A spring-applied brake in a small motor needs a fixed plate for its friction disc to press on. From the face that meets the disc, with the origin on the axis: the disc bears with a ring from 32 to 37.6 mm in diameter and 116 N; three sleeves of 4.3 mm with M2.5 screws hold the plate at a radius of 21.5, at 45°, 165° and 285°; and a 12 mm hub turns in the middle and stands 1.5 mm past the face. Loose leads lie behind the plate and must not reach the hub, and their socket snaps in with a 2.5 mm peg at (-3, -21.3). The plate takes half of up to 1.4 Nm and runs dry at over 100 °C, inside a cover that leaves 25.4 mm from the axis to each side; 10,000 a year are needed.

The disc needs a flat, hard-wearing face, and the rest is sheet metal: DC01, stamped from 2 mm strip, with the friction side ground to leave 1.9 mm, then nickel-plated against rust.

The plate is 41 mm across, a little more than the disc. Three ears of 7 mm reach the sleeves, with holes of 2.9 mm. Half the torque comes to 0.7 / 0.0215 = 33 N, shared by three screws. One ear is widened to carry the socket's hole, which saves a bracket.

An open hole in the middle would clear the hub, but let the leads touch it. So the middle is pressed up into a closed dome, 2.6 mm high with sides at 45°. It stays 1 mm above the hub's end. At its foot it is 20 mm wide inside, well within the friction ring, so the face under the disc stays whole.

The model, in FreeCAD:

```python
"""Counter plate. Its dome closes the brake over hub and shaft end, so that no lead can reach what turns."""

import math
import FreeCAD as App
import Part
from FreeCAD import Vector

M25_CLEAR = 2.9
BRAKE_CIRCLE_R = 21.5
SLEEVE_ANGLE = 45
PLATE_T = 1.9
PLATE_STRIP, PLATE_D, PLATE_EAR_D, DOME_D, DOME_H = 2, 41, 7, 15, 2.6
NOTCH_R = 1.5
BRAKE_SOCKET_AT = Vector(-3, -21.3, 0)
BRAKE_SOCKET_PEG = 2.5


def polar(r, degrees):
    """The point r out along a direction."""
    a = math.radians(degrees)
    return Vector(r * math.cos(a), r * math.sin(a), 0)


def ring_of(count, r, start=0):
    return [polar(r, start + k * 360 / count) for k in range(count)]


SLEEVES = ring_of(3, BRAKE_CIRCLE_R, SLEEVE_ANGLE)


def short_arc(centre, start, end):
    """The arc of less than half a turn from start to end."""
    middle = (start + end) * 0.5 - centre
    middle.normalize()
    return Part.Arc(start, centre + middle * (start - centre).Length, end).toShape()


def notch(ear, side):
    """The rounding between disc and ear: its centre, its end on the disc and its end on the ear."""
    disc_r, ear_r = PLATE_D / 2, PLATE_EAR_D / 2
    a, b, c = ear.Length, disc_r + NOTCH_R, ear_r + NOTCH_R
    turn = math.acos((a**2 + b**2 - c**2) / (2 * a * b))
    centre = polar(b, math.degrees(math.atan2(ear.y, ear.x) + side * turn))
    return centre, centre * (disc_r / b), ear + (centre - ear) * (ear_r / c)


def plate_section():
    """A disc with three ears, one of them widened for the socket."""
    ear_r = PLATE_EAR_D / 2
    ears = [(SLEEVES[0], SLEEVES[0]), (SLEEVES[1], SLEEVES[1]), (BRAKE_SOCKET_AT, SLEEVES[2])]
    edges = []
    for k, (first, last) in enumerate(ears):
        centre_in, disc_in, ear_in = notch(first, -1)
        centre_out, disc_out, ear_out = notch(last, 1)
        edges.append(short_arc(centre_in, disc_in, ear_in))
        if k < 2:
            tip = first * ((first.Length + ear_r) / first.Length)
            edges.append(Part.Arc(ear_in, tip, ear_out).toShape())
        else:
            along = last - first
            along.normalize()
            outward = Vector(along.y, -along.x, 0) * ear_r
            edges.append(short_arc(first, ear_in, first + outward))
            edges.append(Part.LineSegment(first + outward, last + outward).toShape())
            edges.append(short_arc(last, last + outward, ear_out))
        edges.append(short_arc(centre_out, ear_out, disc_out))
        next_disc_in = notch(ears[(k + 1) % 3][0], -1)[1]
        edges.append(short_arc(Vector(0, 0, 0), disc_out, next_disc_in))
    return Part.Face(Part.Wire(edges))


r = DOME_D / 2
plate = plate_section().extrude(Vector(0, 0, PLATE_T))
dome = Part.makeCone(r + DOME_H, r, DOME_H, Vector(0, 0, PLATE_T))
hollow = Part.makeCone(r + DOME_H, r, DOME_H, Vector(0, 0, PLATE_T - PLATE_STRIP))
p = plate.fuse(dome).removeSplitter().cut(hollow)
for at in SLEEVES:
    p = p.cut(Part.makeCylinder(M25_CLEAR / 2, PLATE_T + 2, at - Vector(0, 0, 1)))
p = p.cut(Part.makeCylinder(BRAKE_SOCKET_PEG / 2, PLATE_T + 2, BRAKE_SOCKET_AT - Vector(0, 0, 1)))

result = p.removeSplitter()
Part.show(result)
```
